- Front housing of a sealed light unit on a pool robot. Five cyan status lights and an infrared wall sensor work through it; with the lights off, the inside shouldn't show.
- Datum: x from the centre plane, y rearward, z from the pool floor.
- Lights at x 0, ±15, ±30, z 166. Infrared emitter and receiver at x ±7.5, z 161. Their board, 120 x 24 mm, stands at y −172.5.
- A rear plate closes the unit for good at y −144.
- A black mask lines the window with 0.2 mm of play and carries the board. Its two tubes keep the window's own reflection from the infrared receiver.
- Room in the robot's shell: floor z 149, 174 mm wide there; cover above at z 187.6; forward to y −195.
- Water pressure 0.025 MPa, chlorine, sun, knocks against pool walls.
- Yearly need: 20,000.

Any hole for a light would be a leak path, so the window is unbroken and the light passes through the material. Polycarbonate smoked with infrared-passing dyes hides the inside, lets infrared through and stands knocks; carbon black would blind the sensor. The tint must pass part of the cyan light too, and the usual infrared-passing black stops all that is visible. Sun yellows plain polycarbonate and makes it brittle, so the grade must be UV-stabilised. A rear plate of the same plastic can be welded on.

It is a tray, open only at the back, with 2.5 mm walls. Its widest span is the floor, 42 mm from the face to the rear plate, where 0.025 MPa gives 0.5 x 0.025 x (42/2.5)² = 3.5 MPa; polycarbonate yields at about 60 MPa. The face is bowed and reaches y −186, which leaves 11 mm between the board's front and the inside of the window in the middle, and 10 mm at the outer lights. Above z 176 it leans back. Polycarbonate cracks from sharp inner edges when knocked, so those where the face meets floor, roof and sides, and where it bends at z 176, have a radius of 1 mm. At the floor this fills 0.41 mm of the corner, measured across it, while the mask's play leaves 0.28 mm, so a sharp mask would foul the window by 0.13 mm. The mask's designer is asked for a radius of 1 mm on the mask's outer edges too.

The unit clears the shell's floor by 0.3 mm and the cover above by 0.6 mm. The sides narrow by 0.6 degrees toward the front, so the core leaves through the open back and no slide marks the visible faces.

The model, in build123d:

```python
"""Light window. Smoked and unbroken: the lights and the infrared sensor work through it."""

import math
from build123d import *

LEAST_DRAFT = 0.6
MOUTH_Z = 149
NOSE_PLAN = [(0, -186), (40, -184.7, 300), (88, -179, 18), (90, -120)]
NOSE_SECTION = [(83.5, MOUTH_Z + 0.3, 14), (86.5, 187, 4)]
NOSE_BEVEL_Z, NOSE_BACK_Y, NOSE_WALL = 176, -144, 2.5
INNER_R = 1  # polycarbonate cracks from sharp inner edges
INNER_EDGES = [(13, -183, 152), (13, -183, 175), (13, -176, 184), (83, -152, 179)]  # near the middle of an edge at floor, bend, roof and side


def slope(degrees):
    return math.tan(math.radians(degrees))


def both(half):
    """The right half of an outline, counter-clockwise, with its mirror image."""
    return [*half, *((-p[0], *p[1:]) for p in reversed(half) if p[0])]


def grown(points, by):
    """A counter-clockwise outline of (u, v, corner radius), moved outward."""
    out = []
    for a, b, c in zip(points[-1:] + points[:-1], points, points[1:] + points[:1]):
        p, q = (Vector(b[:2]) - Vector(a[:2])).normalized(), (Vector(c[:2]) - Vector(b[:2])).normalized()
        spot = Vector(b[:2]) + Vector(p.Y + q.Y, -p.X - q.X) * (by / (1 + p.dot(q)))
        r = b[2] if len(b) > 2 else 0
        out.append((spot.X, spot.Y, r and max(r + math.copysign(1, p.cross(q).Z) * by, 0.3)))
    return out


def outline(points, plane=Plane.XY, level=0):
    """The closed wire through (u, v, corner radius)."""
    place, corners = lambda v: plane.from_local_coords((v.X, v.Y, level)), []
    for a, b, c in zip(points[-1:] + points[:-1], points, points[1:] + points[:1]):
        spot, r = Vector(b[:2]), b[2] if len(b) > 2 else 0
        p, q = (Vector(a[:2]) - spot).normalized(), (Vector(c[:2]) - spot).normalized()
        half = math.acos(max(p.dot(q), -1)) / 2
        leg = r / math.tan(half)
        corners.append([spot + p * leg, spot + (p + q).normalized() * (r / math.sin(half) - r), spot + q * leg] if r else [spot])
    edges = []
    for here, ahead in zip(corners, corners[1:] + corners[:1]):
        if len(here) == 3:
            edges.append(Edge.make_three_point_arc(*map(place, here)))
        if (here[-1] - ahead[0]).length > 1e-5:
            edges.append(Edge.make_line(place(here[-1]), place(ahead[0])))
    return Wire(edges)


def block(points, base, tip, draft=0, plane=Plane.XY, by=0):
    """An outline on the plane, from one level to another; it narrows by the draft toward the tip."""
    first = outline(grown(points, by), plane, base)
    if not draft:
        return Solid.extrude(Face(first), plane.z_dir * (tip - base))
    return Solid.make_loft([first, outline(grown(points, by - abs(tip - base) * slope(draft)), plane, tip)], ruled=True)


def nose_body(inset=0):
    plan = both(NOSE_PLAN)
    front = Solid.make_loft([outline(grown(plan, -by - inset * f), level=z)
                             for z, by, f in ((140, 0, 1), (NOSE_BEVEL_Z - inset * 0.35, 0, 1), (192, 12.5, 1.27))], ruled=True)
    return front & block(both(NOSE_SECTION), -NOSE_BACK_Y - inset, 200, LEAST_DRAFT, Plane.XZ, by=-inset)


def room():
    """The tray's inside, in two halves, as the face has a faint crease in the middle. Each fillet runs on as far as its edge goes on smoothly."""
    half = (nose_body(NOSE_WALL) & block([(0, -200), (100, -200), (100, -100), (0, -100)], 140, 200)).solid()
    half = half.fillet(INNER_R, [min(half.edges(), key=lambda e: (e.center() - Vector(at)).length) for at in INNER_EDGES])
    return [half, half.mirror(Plane.YZ)]


with BuildPart() as window:
    add(nose_body())
    add(room(), mode=Mode.SUBTRACT)

result = window.part
```
